- Holds down the outer race of a rotary table's main bearing. Datum: the housing's top face.
- The bearing is Ø42 outside and stands 3.0 mm above that face, or 2.88 with the narrowest one. Its outer race is Ø38.2 inside at its ends.
- The turning table has a Ø38 neck through the middle. Its Ø60 disc starts 7 mm up and carries an angle scale on its rim.
- The user reads the scale against this part, from any side.
- M4 threads in the housing, four at radius 25.5, 90° apart and at 45° to the housing's sides, usable depth 7.5.
- Load: 137 N upward on the race.
- 6,000 a year; visible from outside.

The ring must press on the race and on nothing else. I sink its seat so that the ring's underside stands 0.3 mm above the housing; with the narrowest bearing 0.18 mm is left, so the race is always clamped.

The lip over the race has a Ø39 bore. It covers only the outer race and leaves 0.5 mm round the turning neck. The top ends at 6.5, 0.5 mm under the disc.

Four low-head M4 screws sit in counterbores 2.5 deep, so their 2.2 mm heads stay below the top. Tightened to 0.8 N·m they give about 1 kN each, against 137 N.

At Ø61 the ring stands just outside the Ø60 disc. Four index lines in its rim, 90° apart, sit right under the scale.

Aluminium is strong enough for this: 6061, turned and parted from tube, drilled, and anodised because it shows.

The model, in build123d:

```python
"""Bearing retainer. Its underside lies on z = 0, 0.3 above the housing's top face.

RING_H counts from that face, BODY_H and UPPER_Z from the housing's base.
"""

import math
from build123d import *

BODY_H = 37
EDGE, LEAD = 0.3, 0.5  # broken edges and lead-ins
M4_CLEAR = 4.5
UPPER_W = 7
UPPER_Z = 33
CLAMP_GAP = 0.3  # the retainer bears only on the outer race, and stands clear of the housing by 0.18 on the narrowest bearing (ISO 492: 6.88)
RING_D, RING_H = 61, 6.5
RING_LIP_D, RING_SEAT_D = 39, 42.04
RING_SCREW_R = 25.5
RING_CBORE_D = 8
RING_CBORE_DEPTH = 2.5
TICK_DEPTH = 0.2
LONG_TICK_D = 1.5
LONG_TICK_L = 6
INDEX_MARKS = 4
CLAMP_Z = UPPER_Z + UPPER_W
RING_Z = BODY_H + CLAMP_GAP
TOP = (Align.CENTER, Align.CENTER, Align.MAX)


def circle_of(radius, count, start=0):
    turns = [math.radians(start + 360 * k / count) for k in range(count)]
    return [(radius * math.cos(turn), radius * math.sin(turn)) for turn in turns]


RING_SCREWS = circle_of(RING_SCREW_R, 4, 45)


def half_section(points, plane=Plane.XZ):
    """The section of a turned piece, to be revolved."""
    with BuildSketch(plane) as section:
        with BuildLine():
            Polyline(*points, close=True)
        make_face()
    return section.sketch


r, seat_h, top = RING_D / 2, CLAMP_Z - RING_Z, RING_H - CLAMP_GAP
with BuildPart() as ring:
    revolve(half_section([
        (RING_SEAT_D / 2 + LEAD, 0), (r - EDGE, 0), (r, EDGE), (r, top - EDGE), (r - EDGE, top), (RING_LIP_D / 2 + LEAD, top),
        (RING_LIP_D / 2, top - LEAD), (RING_LIP_D / 2, seat_h), (RING_SEAT_D / 2, seat_h), (RING_SEAT_D / 2, LEAD)]), Axis.Z)
    with Locations((0, 0, top)):
        with Locations(*RING_SCREWS):
            CounterBoreHole(M4_CLEAR / 2, RING_CBORE_D / 2, RING_CBORE_DEPTH)
        # Index lines for the table's scale
        with PolarLocations(r + LONG_TICK_D / 2 - TICK_DEPTH, INDEX_MARKS):
            Cylinder(LONG_TICK_D / 2, LONG_TICK_L, align=TOP, mode=Mode.SUBTRACT)

result = ring.part
```
